The chassis of a palm-sized solar toy car joins the front axle, a plug-in gearbox and a panel arm. Datum, in mm: floor z = 0, centre plane y = 0, x rearward.

1. Front axle: 1.2 rod at x −19.5, z 7.25, put in from the side, turning freely. Wheel hubs start at y ±17.3.
2. Gearbox tongue: 11 wide, z 7.65 to 9.65, slid in forwards until its tip (corners R4.4) is at x −2.5. Under it hang two 1.6 studs, 1.2 long, at x −0.3, y ±3.6, and a boss, 4.4 across and 1.9 long, at x 2.5. Hold it square; at most 45 N by hand. The gearbox's body starts at x 8, its axle is at x 18.5.
3. Arm: 4.4 wide; its clip needs a 3.2 pivot at x −28.8, z 13.9. Fully lowered, its underside is at z 11.5 over the axle and 10.9 at x −4.
4. Toy legs: 3 mm holes at x −19.5, y ±14.3; pockets 11 x 6, open below, centred on x −1.3, y ±9.9.
5. A hand presses down with 15 N at x 0.
6. 300,000 a year.

The many interfaces and the volume call for one ABS moulding, from a tool that opens straight up and down.

On each side two ribs, slotted 1.4 mm wide from below, bear on the axle from above. Between them a small floor under a 2.2 mm square window keeps the rod in. Each tool half forms its own side, so no slide is needed.

The tongue runs between the deck and two rails. Ribs at the mouth (x 4.8) and seats for the studs (x −0.3) hold it square over 5.1 mm. The studs spread the rails by 0.2 mm each before they click, and two crush ribs under the deck take up the height.

The axle housing dips to z 10.1 between y ±2.6, so the arm can lie down. The bumper bar thickens from 2.8 to 3.2 mm between two fins 4.7 apart, which guide the clip.

The neck is an inverted channel 4.5 mm deep. The hand puts 7.3 N on the front axle, which bends the neck to about 7 MPa.

CAD program (FreeCAD, mm):

```python
"""Chassis. The wing is the gearbox's tongue."""

import math
import FreeCAD as App
import Part
from FreeCAD import Vector

DRAFT = 1
WALL = 1.1
PEG_PLAY, CRUSH, CREST = 0.1, 0.1, 0.02  # clearance and the ribs' interference, both on the diameter, and the width of a rib's crest
ROD = 1.2  # both axles
ROD_PLAY = 0.2
SIDES = (-1, 1)
WHEELBASE = 38
FRONT_X = -19.5
REAR_X = FRONT_X + WHEELBASE
FRONT_R = 7.25
BARREL_L, BARREL_Y, BARREL_Z0, BARREL_Z1, BARREL_R = 12.8, 17, 4.8, 12.4, 5.3
SKIRT_Y = 11.8  # outside this the barrels reach down past the axle
BARREL_GAP, SADDLE_Z, BARREL_BLEND = 2.6, 10.1, 0.8  # the dip between the two barrels
SIGHT_X0, SIGHT_X1 = -21.7, -15.8  # window in that dip
LEG_HOLE_Y, LEG_HOLE_D = 14.3, 3
CRADLE_Y, CRADLE_W = 10.2, 2.2  # square windows over the front axle
CRADLE_Z = 5.5  # underside of the bearings below them
DECK_Z, DECK_T, DECK_Y, DECK_HOLE_X = 10.9, 1.2, 4.2, -10.3
BOX_X0, BOX_X1, BOX_Y0, BOX_Y1, BOX_Z0, BOX_Z1 = -8, 5.4, 5.6, 14, 6, 12.2
BRIDGE_X, RAIL_X0 = 3.4, -3
WING_RIB_X, WING_RIB_R, DECK_RIB_X, DECK_RIB_Y, DECK_RIB_L = 4.8, 0.5, 1.5, 3, 2
CLICK_X = -0.3
CLICK_R = 0.8
CLICK_DEPTH = 0.2
CLICK_Y = DECK_Y + CLICK_DEPTH - CLICK_R
BAR_X, BAR_Z, BAR_D, BAR_Y = -28.8, 13.9, 2.8, 10  # the bumper, which is the arm's pivot too
BAR_BEND, FOOT_BEND, FOOT_Z = 2.8, 2, 6.4
FIN_Y, FIN_T, FIN_R, FIN_TIP_Z, FIN_HEEL_Z = 3, 1.3, 2.6, 5.7, 8
WING_ROOT = 8.9
WING_TIP = 21
WING_W = 11
WING_T = 2
RAIL_Z = DECK_Z - DECK_T - PEG_PLAY / 2 - WING_T
PIVOT_D = 3.2  # the bumper's middle, inside the arm's clip


def polar(r, angle):
    return r * math.cos(math.radians(angle)), r * math.sin(math.radians(angle))


def outline(plane, at, *corners):
    """A polygon parallel to a plane, at a coordinate on the third axis; a corner with a third number is rounded to that radius."""
    place = {"XY": lambda u, v: Vector(u, v, at), "XZ": lambda u, v: Vector(u, at, v), "YZ": lambda u, v: Vector(at, u, v)}[plane]
    points = [place(c[0], c[1]) for c in corners]
    turns = []
    for i, corner in enumerate(corners):
        p = points[i]
        if len(corner) == 3:
            r = corner[2]
            a = (points[i - 1] - p).normalize()
            b = (points[(i + 1) % len(points)] - p).normalize()
            half = a.getAngle(b) / 2
            reach = r / math.tan(half)
            middle = (a + b).normalize() * (r / math.sin(half) - r)
            turns.append((p + a * reach, p + middle, p + b * reach))
        else:
            turns.append((p,))
    edges = []
    for turn, following in zip(turns, turns[1:] + turns[:1]):
        if len(turn) == 3:
            edges.append(Part.Arc(*turn).toShape())
        edges.append(Part.LineSegment(turn[-1], following[0]).toShape())
    return Part.Wire(edges)


def prism(plane, start, end, *corners):
    """An outline extruded from start to end on the third axis."""
    normal = {"XY": Vector(0, 0, 1), "XZ": Vector(0, 1, 0), "YZ": Vector(1, 0, 0)}[plane]
    return Part.Face(outline(plane, start, *corners)).extrude(normal * (end - start))


def plan(x0, x1, y0, y1, z, r=0):
    """A level rectangle at the height z, with corners of radius r."""
    return outline("XY", z, *[(x, y, r) if r else (x, y) for x, y in ((x0, y0), (x1, y0), (x1, y1), (x0, y1))])


def block(x0, x1, y0, y1, z, height, taper=0, r=0):
    """A plan extruded up or down from z, its walls leaning inward by the taper."""
    inset = abs(height) * math.tan(math.radians(taper))
    end = plan(x0 + inset, x1 - inset, y0 + inset, y1 - inset, z + height, r - inset if r else 0)
    return Part.makeLoft([plan(x0, x1, y0, y1, z, r), end], True, True)


def pair(shape):
    """A shape and its mirror image on the other side of the chassis."""
    return [shape, shape.mirror(Vector(0, 0, 0), Vector(0, 1, 0))]


def crush_rib(height=0.3):
    """The section of a crush rib with flanks of 30 degrees; its crest lies on the origin, and its foot toward +x."""
    foot = CREST / 2 + height * math.tan(math.radians(30))
    return Part.Face(outline("XY", 0, (0, -CREST / 2), (height, -foot), (height, foot), (0, CREST / 2)))


def barrel(inset):
    """Both axle housings as one arch, or the room in them."""
    half, top, lean = BARREL_L / 2 - inset, BARREL_Z1 - inset, 0.3
    body = prism("XZ", -BARREL_Y - 1, BARREL_Y + 1, (FRONT_X - half, BARREL_Z0), (FRONT_X + half, BARREL_Z0),
                 (FRONT_X + half - lean, top, BARREL_R - inset), (FRONT_X - half + lean, top, BARREL_R - inset))
    body = body.common(block(FRONT_X - 10, FRONT_X + 10, inset - BARREL_Y, BARREL_Y - inset, BARREL_Z0, 10, taper=2))
    if not inset:
        body = body.makeFillet(1.2, [e for e in body.Edges if abs(e.CenterOfMass.y) > BARREL_Y - 1 and e.CenterOfMass.z > BARREL_Z0 + 0.1])
    body = body.cut(block(FRONT_X - 10, FRONT_X + 10, -BARREL_GAP - inset, BARREL_GAP + inset, SADDLE_Z - inset, 5))
    if not inset:
        body = body.makeFillet(BARREL_BLEND, [e for e in body.Edges if abs(abs(e.CenterOfMass.y) - BARREL_GAP) < 0.01 and e.CenterOfMass.z > SADDLE_Z + 0.1])
        body = body.cut(block(FRONT_X - 10, FRONT_X + 10, -SKIRT_Y, SKIRT_Y, FOOT_Z, -3))
    return body


def bumper():
    """The bar with its bent legs and two fins."""
    leg_y, barrel_x = BAR_Y - BAR_D / 2, FRONT_X - BARREL_L / 2
    dy, dz = polar(BAR_BEND, 45)
    dx, drop = polar(FOOT_BEND, 45)
    run = Part.Wire([
        Part.LineSegment(Vector(BAR_X, 0, BAR_Z), Vector(BAR_X, BAR_Y - BAR_BEND, BAR_Z)).toShape(),
        Part.Arc(Vector(BAR_X, BAR_Y - BAR_BEND, BAR_Z), Vector(BAR_X, BAR_Y - BAR_BEND + dy, BAR_Z - BAR_BEND + dz), Vector(BAR_X, BAR_Y, BAR_Z - BAR_BEND)).toShape(),
        Part.LineSegment(Vector(BAR_X, BAR_Y, BAR_Z - BAR_BEND), Vector(BAR_X, BAR_Y, FOOT_Z + FOOT_BEND)).toShape(),
        Part.Arc(Vector(BAR_X, BAR_Y, FOOT_Z + FOOT_BEND), Vector(BAR_X + FOOT_BEND - dx, BAR_Y, FOOT_Z + FOOT_BEND - drop), Vector(BAR_X + FOOT_BEND, BAR_Y, FOOT_Z)).toShape(),
        Part.LineSegment(Vector(BAR_X + FOOT_BEND, BAR_Y, FOOT_Z), Vector(barrel_x + 0.9, BAR_Y, FOOT_Z)).toShape(),
    ])
    section = Part.Wire([Part.Circle(Vector(BAR_X, 0, BAR_Z), Vector(0, 1, 0), BAR_D / 2).toShape()])
    bar = run.makePipeShell([section], True, False)
    # the arm's pivot
    pivot = Part.makeCylinder(PIVOT_D / 2, 2 * FIN_Y, Vector(BAR_X, -FIN_Y, BAR_Z), Vector(0, 1, 0))
    # a flat on the leg's inner side keeps the elbow from hanging over the foot in the mould
    flat = prism("YZ", BAR_X + 0.3, BAR_X + 1.35, (leg_y + 0.1, FOOT_Z + 0.2), (BAR_Y, FOOT_Z + 0.2), (BAR_Y, BAR_Z - 2.4), (leg_y, BAR_Z - 0.5))
    # fin
    ring = [Vector(BAR_X + x, FIN_Y - 1, BAR_Z + z) for x, z in (polar(FIN_R, angle) for angle in (0, 95, 190))]
    edge = Part.makePolygon([ring[2], Vector(BAR_X - 1.2, FIN_Y - 1, FIN_TIP_Z), Vector(BAR_X - 0.3, FIN_Y - 1, FIN_TIP_Z),
                             Vector(BAR_X + FIN_R, FIN_Y - 1, FIN_HEEL_Z), ring[0]])
    fin = Part.Face(Part.Wire([Part.Arc(*ring).toShape()] + edge.Edges)).extrude(Vector(0, 2, 0))
    upper, lower = [block(BAR_X - 4, BAR_X + 4, FIN_Y - FIN_T / 2, FIN_Y + FIN_T / 2, BAR_Z, height, taper=0.7) for height in (9, -9)]
    fin = fin.common(upper.fuse(lower))
    # the web that ties the fin to the barrel
    web = block(BAR_X + FIN_R - 0.2, barrel_x + 3, FIN_Y - 0.55, FIN_Y + 0.55, FIN_HEEL_Z, 6, taper=0.6)
    web = web.common(prism("XZ", -5, 5, (BAR_X + 2, 7), (barrel_x + 3, 7), (barrel_x + 3, SADDLE_Z - 0.6), (BAR_X + 2, BAR_Z)))
    side = bar.fuse(flat).fuse(fin).fuse(web)
    return pivot.multiFuse(pair(side)).removeSplitter()


def box_room(inset):
    top = BOX_Z1 - inset
    room = block(BOX_X0 + inset, BOX_X1 - inset, BOX_Y0 + inset + 0.2, BOX_Y1 - inset, top, BOX_Z0 - top, taper=-DRAFT, r=1.8 - inset)
    return room.makeFillet(1.5 - inset, [e for e in room.Edges if e.CenterOfMass.z > top - 0.01])


def box_notch():
    # the short leg of the L-shaped slit beside the deck; below it the box's inner wall runs on to the neck
    return block(BOX_X0 + 1.3, BOX_X0 + 3.6, DECK_Y + 0.4, 8.4, BOX_Z1, DECK_Z - DECK_T - 0.2 - BOX_Z1, taper=DRAFT)


def socket_box():
    """One of the two boxes that take the toy legs; its inner wall and rail guide the gearbox's wing."""
    body = block(BOX_X0, BOX_X1, 0, BOX_Y1, BOX_Z1, BOX_Z0 - BOX_Z1, taper=-DRAFT, r=1.7)
    body = body.makeFillet(1.3, [e for e in body.Edges if e.CenterOfMass.z > BOX_Z1 - 0.01])
    # the inner wall leans by the draft
    slope = math.tan(math.radians(DRAFT))
    body = body.cut(prism("YZ", BOX_X0 - 2, BOX_X1 + 2, (-2, BOX_Z0 - 1), (BOX_Y0 - slope, BOX_Z0 - 1), (BOX_Y0 + 7 * slope, BOX_Z0 + 7), (-2, BOX_Z0 + 7)))
    body = body.cut(box_room(WALL)).cut(box_notch())
    body = body.cut(block(-3.4, 1, 8.8, 11.7, BOX_Z1, -2))
    # the rail, with a lead-in for the wing, and a lead-in and a seat for its stud
    rail = prism("XZ", DECK_Y, BOX_Y0 + 0.5, (RAIL_X0, BOX_Z0), (BRIDGE_X, BOX_Z0), (BRIDGE_X, RAIL_Z - 0.4), (BRIDGE_X - 0.8, RAIL_Z), (RAIL_X0, RAIL_Z))
    body = body.fuse(rail).removeSplitter()
    body = body.cut(prism("XY", BOX_Z0, RAIL_Z, (CLICK_X + 1, DECK_Y), (BRIDGE_X, DECK_Y), (BRIDGE_X, DECK_Y + 0.4)))
    return body.cut(Part.makeCylinder(CLICK_R - CRUSH / 2, RAIL_Z - BOX_Z0, Vector(CLICK_X, CLICK_Y, BOX_Z0)))


def wing_guides():
    # the stop that cups the wing's tip, and the ribs on its edges and its back
    under_deck, tip = DECK_Z - DECK_T, REAR_X - WING_TIP
    wing = Part.Face(wing_outline(RAIL_Z)).extrude(Vector(0, 0, under_deck - RAIL_Z))
    wing = wing.mirror(Vector(0, 0, 0), Vector(1, 0, 0)).translated(Vector(REAR_X, 0, 0))
    guides = [block(tip - 1, tip + 0.8, -DECK_Y + 0.6, DECK_Y - 0.6, RAIL_Z, under_deck - RAIL_Z).cut(wing)]
    for s in SIDES:
        guides.append(Part.makeCylinder(WING_RIB_R, under_deck - RAIL_Z + 0.5, Vector(WING_RIB_X, s * ((WING_W - CRUSH) / 2 + WING_RIB_R), RAIL_Z - 0.5)))
        rib = crush_rib().extrude(Vector(0, 0, DECK_RIB_L))
        rib.Placement = App.Placement(Vector(DECK_RIB_X + DECK_RIB_L / 2, s * DECK_RIB_Y, RAIL_Z + WING_T - CRUSH / 2), App.Rotation(Vector(0, 1, 0), -90))
        guides.append(rib)
    return guides


def axle_bearing():
    """Two ribs bear on the axle from above, and a floor between them, under the square window, keeps it in."""
    half = CRADLE_W / 2
    body = block(FRONT_X - half - WALL, FRONT_X + half + WALL, CRADLE_Y - half - WALL, CRADLE_Y + half + WALL, BARREL_Z1 - 0.8, CRADLE_Z - BARREL_Z1 + 0.8, taper=0.6)
    body = body.fuse(Part.makeCylinder(LEG_HOLE_D / 2 + 1, 2.4, Vector(FRONT_X, LEG_HOLE_Y, BARREL_Z1 - 0.8 - 2.4)))
    return body.common(barrel(WALL / 2))


def axle_window():
    half = CRADLE_W / 2
    return block(FRONT_X - half, FRONT_X + half, CRADLE_Y - half, CRADLE_Y + half, BARREL_Z1, FRONT_R - ROD / 2 - ROD_PLAY - BARREL_Z1, taper=0.6)


def axle_mouth():
    """The notch in a barrel's end wall."""
    top = FRONT_R + 1.3
    return prism("XZ", BARREL_Y - 1.6, BARREL_Y + 1.6, (FRONT_X - 1.2, top, 0.8), (FRONT_X - 1.4, BARREL_Z0), (FRONT_X + 1.4, BARREL_Z0), (FRONT_X + 1.2, top, 0.8))


def make_chassis():
    under_deck, half = DECK_Z - DECK_T, CRADLE_W / 2
    crown, jaw = FRONT_R + ROD / 2 + 0.02, (ROD + ROD_PLAY) / 2
    chassis = barrel(0).fuse(bumper())
    # neck and deck
    chassis = chassis.fuse(block(SIGHT_X1, BOX_X0 + 1, -BOX_Y0 - 0.3, BOX_Y0 + 0.3, FOOT_Z, DECK_Z - FOOT_Z, taper=DRAFT))
    chassis = chassis.fuse(block(BOX_X0, BOX_X1 - 0.2, -DECK_Y, DECK_Y, under_deck, DECK_T)).removeSplitter()
    chassis = chassis.cut(block(FRONT_X + BARREL_L / 2, BOX_X0 + 2, -DECK_Y - 0.3, DECK_Y + 0.3, FOOT_Z, under_deck - FOOT_Z, taper=DRAFT))
    chassis = chassis.cut(barrel(WALL))
    chassis = chassis.cut(block(SIGHT_X0, SIGHT_X1, 0.4 - BARREL_GAP, BARREL_GAP - 0.4, DECK_Z, -4))
    chassis = chassis.cut(Part.makeCylinder(0.9, 2, Vector(DECK_HOLE_X, 0, DECK_Z - 2)))
    # socket for the wing: boxes and bridge
    for part in (socket_box(), axle_bearing()):
        for side in pair(part):
            chassis = chassis.fuse(side)
        chassis = chassis.removeSplitter()
    chassis = chassis.fuse(block(BRIDGE_X, BOX_X1 - 0.2, -BOX_Y0 - 0.5, BOX_Y0 + 0.5, under_deck, DECK_T)).removeSplitter()
    chassis = chassis.cut(prism("YZ", BRIDGE_X, BRIDGE_X + 3, (-BOX_Y0 - 0.2, BOX_Z0), (BOX_Y0 + 0.2, BOX_Z0), (BOX_Y0 + 0.14, under_deck), (-BOX_Y0 - 0.14, under_deck)))
    for guide in wing_guides():
        chassis = chassis.fuse(guide)
    chassis = chassis.removeSplitter()
    # way of the front axle
    for window in pair(axle_window()):
        chassis = chassis.cut(window)
    for s in SIDES:
        chassis = chassis.cut(Part.makeCylinder(LEG_HOLE_D / 2, 4, Vector(FRONT_X, s * LEG_HOLE_Y, BARREL_Z1 - 4)))
    slot = [(FRONT_X - jaw, crown, 0.5), (FRONT_X - jaw - 0.05, BARREL_Z0), (FRONT_X + jaw + 0.05, BARREL_Z0), (FRONT_X + jaw, crown, 0.5)]
    for s in SIDES:
        for t in SIDES:
            y = s * CRADLE_Y + t * (half + 0.6)
            chassis = chassis.cut(prism("XZ", y - 0.7, y + 0.7, *slot))
    for mouth in pair(axle_mouth()):
        chassis = chassis.cut(mouth)
    return chassis.removeSplitter()


def wing_outline(z):
    half = WING_W / 2
    return outline("XY", z, (WING_ROOT, -half), (WING_TIP, -half, 4.4), (WING_TIP, half, 4.4), (WING_ROOT, half))


result = make_chassis()
Part.show(result)
```
